- Shaft and pinion of a compound gear in a small servo, up to 2,500 rpm. One servo needs one; 5,000 a year.
- Datum: z = 0 on the lower bush's thrust face.
- Lower bush: bore 1.21, from z −0.75 to 0. Upper bush: bore 1.21, from z 4.25 to 5.35. Both mouths are countersunk 0.1.
- End float wanted: 0.1, without shims.
- It carries a wheel with a Ø2.4 bore, 0.7 thick, standing at z 0.
- It drives a wheel of 31 teeth, module 0.3, 20°, profile shift −0.55, with its axis 5.7 away, at z 0.85 to 1.95. The ratio is 7:31.
- At stall it passes on 0.027 N m, 26 N at the teeth; the lower bush takes about 14 N.
- Play in the bushes shows at the servo's horn, so it should be about 0.01.
- A hob cannot cut up to a shoulder.

With 7 teeth of module 0.3 the root is only 1.68 mm across, too small for a good bore and a separate pin. Pinion and pivots are therefore one piece of 16MnCr5, turned, hobbed and case-hardened.

The toothed part is 4.15 long and hobbed from end to end, since the hob needs its run-out. It reaches up to the second bush and leaves 0.1 of float. Over the lowest 0.7 mm the teeth are reduced to 2.425, which presses into the wheel's bore.

The pivots are ground to 1.2 for 0.01 of play. They are 0.7 long below and 1.1 above, so each ends inside its bush. Root radii of 0.1 fit the countersinks. With 14 N about 0.35 mm from the shoulder, the lower pivot bends at 4.9/0.17 = 29 MPa.

A shift of +0.55 suits the wheel's −0.55 and thickens the teeth.

The model, in OpenSCAD:

```openscad
// Second pinion.

$fn = 96;

EDGE_BREAK = 0.1;
ROOM_R = 5.2;
TEETH = 7;
MODULE = 0.3;
THINNING = 0.02;
PRESSURE_ANGLE = 20;
SHIFT = 0.55;
PINION_ADDENDUM = 0.75;
DEDENDUM = 1.25;
PRESS = 0.025;
PIVOT_D = 1.2;
PIVOT_ROOT_R = 0.1;
BUSH_FLANGE_T = 0.2;
LOWER_BUSH_L = 0.55;
UPPER_BUSH_L = 0.9;
PIVOT_SPARE = 0.05;
FACE = 0.7;  // face width of the wheel
END_FLOAT = 0.1;  // the shafts lie on their lower bearings, and may rise by the end float
BRIDGE_TOP = 21.25;
WHEEL_Z = BRIDGE_TOP + BUSH_FLANGE_T;
SEAT_D = 2.4;  // the pinion's teeth are turned down to this, and their lands are pressed into the wheel's round bore
PINION_TOP = 25.6;  // of gears 2 and 3
GEAR_ROOF = PINION_TOP + END_FLOAT + BUSH_FLANGE_T;
PIVOT_TOP = GEAR_ROOF + UPPER_BUSH_L - END_FLOAT;

tip_d = MODULE * (TEETH + 2 * SHIFT + 2 * PINION_ADDENDUM);
seat_diameter = SEAT_D + PRESS;
length = PINION_TOP - WHEEL_Z;  // over the teeth
below = WHEEL_Z - (BRIDGE_TOP - LOWER_BUSH_L + PIVOT_SPARE);
above = PIVOT_TOP - PINION_TOP;
eps = 0.01;

function polar(r, a) = [r * cos(a), r * sin(a)];
function degrees(a) = a * 180 / PI;
function involute(a) = degrees(tan(a)) - a;

// Outline of involute teeth, the first of them on +x.
module toothed(teeth, m, shift, tip_d, thinning, angle = PRESSURE_ANGLE) {
    base = m * teeth / 2 * cos(angle);
    root = m * (teeth / 2 - DEDENDUM + shift);
    tip = tip_d / 2;
    thickness = 90 + degrees(2 * shift * tan(angle) - thinning);
    function half(r) = thickness / teeth + involute(angle) - involute(acos(min(base / r, 1)));
    steps = 16;
    radii = [for (k = [0 : steps]) base + (tip - base) * pow(k / steps, 1.5)];
    pitch = 360 / teeth;
    gap = pitch - 2 * half(root);

    polygon([
        for (k = [0 : teeth - 1])
            let (middle = k * pitch)
            each [
                polar(root, middle - half(root)),
                for (r = radii) polar(r, middle - half(r)),
                for (i = [1 : 3]) polar(tip, middle + half(tip) * (i / 2 - 1)),
                for (i = [steps : -1 : 0]) polar(radii[i], middle + half(radii[i])),
                for (i = [0 : 7]) polar(root, middle + half(root) + gap * i / 8)
            ]
    ]);
}

// Its teeth run from end to end, and are turned down where the wheel is pressed on.
module pinion_body() {
    difference() {
        linear_extrude(length)
            toothed(TEETH, MODULE, SHIFT, tip_d, THINNING);
        translate([0, 0, -eps])
            linear_extrude(FACE + eps)
                difference() {
                    circle(ROOM_R);
                    circle(d = seat_diameter);
                }
    }
}

// Both pivots, with rounded roots and chamfered ends, and the core between them.
module pivots() {
    r = PIVOT_D / 2;
    root_x = r + PIVOT_ROOT_R;
    steps = 16;
    rotate_extrude()
        polygon([
            [0, -below],
            [r - EDGE_BREAK, -below],
            [r, -below + EDGE_BREAK],
            for (i = [0 : steps])
                [root_x, -PIVOT_ROOT_R] + polar(PIVOT_ROOT_R, 180 - 90 * i / steps),
            for (i = [0 : steps])
                [root_x, length + PIVOT_ROOT_R] + polar(PIVOT_ROOT_R, 270 - 90 * i / steps),
            [r, length + above - EDGE_BREAK],
            [r - EDGE_BREAK, length + above],
            [0, length + above]
        ]);
}

union() {
    pinion_body();
    pivots();
}
```
